The middle of the cabinet's back needs a removable cover that carries the mains and cooling fittings and the hinges of two doors. Datum: centre of its outer face, seen from behind.

It fixes to two posts whose outer sides are 337.5 mm left and right, by M6 at 75 mm behind the face, 146.5 up and 153.5 down. The opening reaches 204.5 up and 203.5 down.

It carries:
- two 120 mm fans, 190 mm left and right, 46.5 up, screws on a 105 mm square;
- a mains isolator at the centre, 46.5 up, and two sockets 60 mm left and right, 123.5 down, all 22 mm units that must not turn;
- four hinges, 140 mm up and down, each on two M4 spaced 30 mm, 318.9 mm from the centre. Each door weighs 4 kg.

It needs an earth connection. Workshop air; 50 a year.

Door hinges and fittings pull on a flat face, so I take 1.9 mm DC01 rather than the thinnest sheet, laser cut, bent twice and powder coated. The face is 678.8 mm wide and 401 mm high, which leaves 4 mm at the top and 3 mm at the bottom.

Both ends are bent back 95 mm to lie on the posts' outer sides. The screws then sit behind the doors, out of sight, and the bends stiffen the edges where the hinges pull. A 4 kg door with its weight 0.3 m out pulls its upper hinge with only about 42 N.

Each fan gets a 114 mm opening and four 4.5 mm holes. The isolator and sockets have 22.3 mm holes with a key notch against turning. Eight 5.4 mm holes take M4 clinch nuts, so a door comes off from outside. A pressed stud in a 5 mm hole takes the earth lead.

CAD program (CadQuery, mm):

```python
"""Rear panel, seen from behind with x to the right and z up. The centre of its outer face lies at (0, -500, 353.5), and y runs into the cabinet."""

import cadquery as cq

HALF_DEPTH = 500
BAND_BOTTOM = 557
HEAVY_SKIN = 1.9
BEND_R = 2
FLANGE = 95  # of the skins, back to the posts
STOP_HOLE = 22.3
KEY_NOTCH = (3.2, 24.1)  # IEC 60947-5-1: its width, and across hole and notch
TUBE = 50
RAIL_Y = 425
INNER_POST_X = 312.5
PANEL_SCREW_Z = (200, 500)
SILL_TOP = 150
REAR_HALF = INNER_POST_X + TUBE / 2 + HEAVY_SKIN  # half the panel's width
DOOR_GAP = 3
DOOR_Z, DOOR_HEIGHT = (SILL_TOP + BAND_BOTTOM) / 2, BAND_BOTTOM - SILL_TOP - 2 * DOOR_GAP
HINGE_X = REAR_HALF + DOOR_GAP / 2
HINGE_Z = 140
HINGE_HOLES = (22, 15)
FAN_X, FAN_Z, FAN_HOLES, FAN_OPENING = 190, 400, 105, 114  # 120 mm fans
INLET_Z, ISOLATOR_AT, INLET_X, NETWORK_X = 230, (0, 400), 60, -60
PANEL_EARTH = (120, 260)
CLEAR = {2.5: 2.9, 3: 3.4, 4: 4.5, 5: 5.5, 6: 6.6, 8: 9}
CLINCH_NUT = {4: (5.4, 7.9), 5: (6.4, 8.7)}  # hole, body
STUD_D = 5


def both(values):
    return [side * v for v in values for side in (-1, 1)]


def block(half_width, front, radius):
    """A block from y = front to the ends of the flanges, with its two front edges rounded."""
    back = FLANGE - HALF_DEPTH
    return (
        cq.Workplane("XY", origin=(0, (front + back) / 2, DOOR_Z))
        .box(2 * half_width, back - front, DOOR_HEIGHT)
        .edges("|Z and <Y")
        .fillet(radius)
    )


PANEL_SPOTS = [(-RAIL_Y, z) for z in PANEL_SCREW_Z]
FANS = [(x, FAN_Z) for x in both([FAN_X])]
FAN_SCREWS = [(x + dx, z + dz) for x, z in FANS for dx in both([FAN_HOLES / 2]) for dz in both([FAN_HOLES / 2])]
ISOLATOR, INLET, NETWORK = ISOLATOR_AT, (INLET_X, INLET_Z), (NETWORK_X, INLET_Z)
PANEL_NUTS = [(x, DOOR_Z + z + dz) for x in both([HINGE_X - HINGE_HOLES[0]]) for z in both([HINGE_Z]) for dz in both([HINGE_HOLES[1]])]

# The skin, with its two ends bent back
panel = block(REAR_HALF, -HALF_DEPTH, BEND_R + HEAVY_SKIN).cut(
    block(REAR_HALF - HEAVY_SKIN, HEAVY_SKIN - HALF_DEPTH, BEND_R)
)

# Holes in the outer face
outer_face = cq.Workplane("XZ", origin=(0, -HALF_DEPTH, 0))
panel = (
    panel.copyWorkplane(outer_face)
    .pushPoints(PANEL_NUTS).hole(CLINCH_NUT[4][0], HEAVY_SKIN)
    .pushPoints([PANEL_EARTH]).hole(STUD_D, HEAVY_SKIN)
    .pushPoints(FANS).hole(FAN_OPENING, HEAVY_SKIN)
    .pushPoints(FAN_SCREWS).hole(CLEAR[4], HEAVY_SKIN)
    .pushPoints([ISOLATOR, INLET, NETWORK]).hole(STOP_HOLE, HEAVY_SKIN)
)

# The notches that keep the 22 mm units from turning in their holes
notch_height = KEY_NOTCH[1] - STOP_HOLE / 2
notches = (
    outer_face.pushPoints([(x, z + notch_height / 2) for x, z in (ISOLATOR, INLET, NETWORK)])
    .rect(KEY_NOTCH[0], notch_height)
    .extrude(-HEAVY_SKIN)
)
panel = panel.cut(notches)

# Screw holes through both end flanges
panel = (
    panel.copyWorkplane(cq.Workplane("YZ", origin=(REAR_HALF, 0, 0)))
    .pushPoints(PANEL_SPOTS)
    .hole(7)
)

result = panel
```
